We need the top of a welded robot hull, 20 a year. Datum: hull centre, top face; x to the rear, z up, mm.

- Side walls: inner faces 664 apart. Their upper outline runs through (x, z) = (-662, -96), (-572, 0), (652, 0), (680, -30).
- The belly sheet meets you at z = -128, at x = -662 and 680.
- Through the middle goes a battery, 440 long and 490 wide, on feet 516 long.
- Through the front hangs a turntable: x = -499 to -347, y = -76 to 119.
- Through the rear hang a Ø56 motor at (510, 87) and a Ø8 switch at (604, 0).
- Covers on foam: 208 x 400 at x = -428, 630 x 600 at 0, 280 x 400 at 505.
- Cover nuts with Ø14 spigots: (-428 ± 80, ±170), (±285, ±274), (505 ± 117, ±170).
- Four feet, 20 square, press at (±205, ±271) with up to 9 kN each; webs stand below them.

The hull must be IP65.

One sheet can form the whole top and both sloping ends, so the only seams are along the side walls and the belly. I use 2.5 mm 5052-H32, which folds and welds well, laser-cut and bent four times across its width. The inside radius is 3.75 mm, one and a half thicknesses.

The three openings are kept small, because the foam needs flat land around them. The middle one is 540 x 510 mm, which leaves the battery's feet 12 mm at each end and its body 10 mm at each side. Its long edges stop 6 mm short of the feet, so these stand on whole sheet over their webs. The front opening, 166 x 280 mm, clears the turntable by 7 mm at each end. The rear one, 210 x 280 mm, ends 2 mm behind the switch.

All corners have a 12 mm radius, so that no crack starts there. Twelve holes of 14.3 mm place the nuts by their spigots for welding.

The part in CadQuery (millimetres):

```python
"""Deck. z = 0 is the ground, 478 below the top face; x and y are the brief's."""

import cadquery as cq

HULL_Y = 335
SIDE_T = 3
DECK_T = 2.5
INSIDE_Y = HULL_Y - SIDE_T
NOSE_X = -662
TAIL_X = 680
SEAM_Z = 350
DECK_Z = 478
DECK = [(TAIL_X, SEAM_Z), (TAIL_X, 448), (652, DECK_Z), (-572, DECK_Z), (NOSE_X, 382), (NOSE_X, SEAM_Z)]
BEND = 1.5  # inside radius of bent sheet, in thicknesses
# x, open_x, open_l, open_w, screw_x, screw_y: a cover, its opening, and its nuts from the cover's middle
FRONT = (-428, -423, 166, 280, 80, 170)
MIDDLE = (0, 0, 540, 510, 285, 274)
REAR = (505, 505, 210, 280, 117, 170)
NUT_SPIGOT = 14

deck = (
    cq.Workplane("XZ")
    .polyline(DECK)
    .close()
    .extrude(INSIDE_Y, both=True)
    .edges("|Y and (not <Z)")
    .fillet((BEND + 1) * DECK_T)
    .faces("<Z or <Y or >Y")
    .shell(-DECK_T)
)
for x, open_x, open_l, open_w, screw_x, screw_y in (FRONT, MIDDLE, REAR):
    opening = (
        cq.Workplane("XY", origin=(open_x, 0, DECK_Z))
        .rect(open_l, open_w)
        .extrude(-DECK_T)
        .edges("|Z")
        .fillet(12)
    )
    screws = (
        cq.Workplane("XY", origin=(x, 0, DECK_Z))
        .rect(2 * screw_x, 2 * screw_y, forConstruction=True)
        .vertices()
        .circle((NUT_SPIGOT + 0.3) / 2)
        .extrude(-DECK_T)
    )
    deck = deck.cut(opening).cut(screws)

result = deck
```
